- The mouth through which a drone's 10 litre spray tank is filled and rinsed. It becomes part of the tank, for good.
- Datum: the tank's outer face, flat round the neck; z points out.
- Tank: polyethylene (HDPE), 3 mm thick, with a 94 mm hole.
- Cap: internal thread 104 × 3 mm, with a 16 mm deep skirt. The last 5 mm at its inner end have no thread.
- Seal: a foam ring, 104 × 88 mm and 3 mm thick, lies on the neck's end and is squeezed by 1 mm.
- Load: hands turn the cap with about 3 N m, many times a day; liquid slops against it.
- Pesticides, sun, and warmth that softens plastic.
- 300 a year.

Only polyethylene welds to polyethylene, so the neck is HDPE too. A threaded mould for 300 a year isn't worth its price. I turn the neck from thick-walled pipe and spin-weld it on.

It rests on the tank by a shoulder from 94 to 99.5 mm, and that ring of 836 mm² is the weld. A 3 mm plug below only centres it. A plug 94 mm wide like the hole would have no play to spin in: it would rub, and could jam before the shoulder melts. So I turn it to 93.6 mm; the weld's ring stays the same, since the hole bounds it. The cap's 3 N m put less than 0.1 MPa on the weld.

The neck is 17 mm high. With the foam squeezed to 2 mm, the cap's skirt ends 3 mm above the tank. The thread starts at 5 mm, and the plain part below lets the threading tool run out. The bore is 88 mm, wide enough for a hand with a cloth. It leaves 5.75 mm of wall under the thread, so the neck stays round when it is warm, and a broad end for the foam.

The part in CadQuery (millimetres):

```python
"""Filler neck."""

import cadquery as cq

TANK_WALL = 3
NECK_D, NECK_PITCH, NECK_H, NECK_RELIEF, NECK_PLUG_D, NECK_BORE = 104, 3, 17, 5, 93.6, 88  # the plug spins in a 94 mm hole


def spigot_outside(d, pitch, height, relief, plug):
    """A threaded stub, from its free end down. Its shoulder is pressed on the tank's wall and spin-welded; the plug only centres it."""
    root = d / 2 - 0.75 * pitch
    return [(d / 2 - 0.5, height), (d / 2, height - 0.5), (d / 2, relief), (root, relief), (root, 0), (plug / 2, 0), (plug / 2, 0.5 - TANK_WALL), (plug / 2 - 0.5, -TANK_WALL)]


NECK_OUTSIDE = spigot_outside(NECK_D, NECK_PITCH, NECK_H, NECK_RELIEF, NECK_PLUG_D)
NECK_INSIDE = [(NECK_BORE / 2, NECK_H), (NECK_BORE / 2, -TANK_WALL)]

neck = (
    cq.Workplane("XZ")
    .polyline(NECK_OUTSIDE + NECK_INSIDE[::-1])
    .close()
    .revolve(360, (0, 0, 0), (0, 1, 0))
)

result = neck
```
